Background: a robot's hollow lower arm has a round opening at its shoulder end, where the cable harness enters. The opening must be closed and the harness held there. Positions are from the opening's centre; x points along the arm.

- Opening 152 mm across, in a flat machined rim 189 mm across.
- Six M4 threads in the rim on a 167 mm circle, the first 30° from x.
- The harness enters through a rubber grommet on the centre, made for a 52 mm hole in 3 mm sheet.
- A cable clamp hangs inside, with two M4 threads at x = 40, y = ±15 mm.
- The moving harness pulls on the clamp with up to 60 N.
- Dust, spatter and splashes outside.
- The cover comes off for cable work; 300 are needed a year.

Everything here lies in one plane, so a flat laser-cut disc does the job and needs no tool. The grommet asks for 3 mm sheet. In aluminium 5052 a full plate of that thickness, held at the rim, gives about 0.04 mm under 60 N; the central hole adds to that, but there is plenty in hand.

The disc is 182 mm across. It laps the rim by 15 mm all round and stays 3.5 mm inside the rim's edge. Six 4.5 mm holes match the rim, two more hold the clamp from outside, and the 52 mm hole takes the grommet. With the clamp screwed to the cover, cover and clamp can be fitted as one unit. Powder coating protects the outside.

The model, in FreeCAD:

```python
"""Shoulder hub cover."""

import FreeCAD as App
import Part
from FreeCAD import Vector
import math

CLEAR = {3: 3.4, 4: 4.5, 5: 5.5, 6: 6.6, 8: 9, 10: 11}
PORT_D = 52
HUB_ROOM_R = (76, 56)
HUB_COVER_T, HUB_COVER_RIM = 3, 15
TIE_X = 40
TIE_SPAN = 30
k = 0

cover = Part.makeCylinder(HUB_ROOM_R[k] + HUB_COVER_RIM, HUB_COVER_T)
holes = [Part.makeCylinder(PORT_D / 2, HUB_COVER_T + 2, Vector(0, 0, -1))]

bolt_r = HUB_ROOM_R[k] + HUB_COVER_RIM / 2
points = []
for i in range(6):
    a = math.radians(30 + 60 * i)
    points.append((bolt_r * math.cos(a), bolt_r * math.sin(a)))
for y in (-TIE_SPAN / 2, TIE_SPAN / 2):
    points.append(((TIE_X, -TIE_X)[k], y))

for x, y in points:
    holes.append(Part.makeCylinder(CLEAR[4] / 2, HUB_COVER_T + 2, Vector(x, y, -1)))

result = cover.cut(holes)
Part.show(result)
```
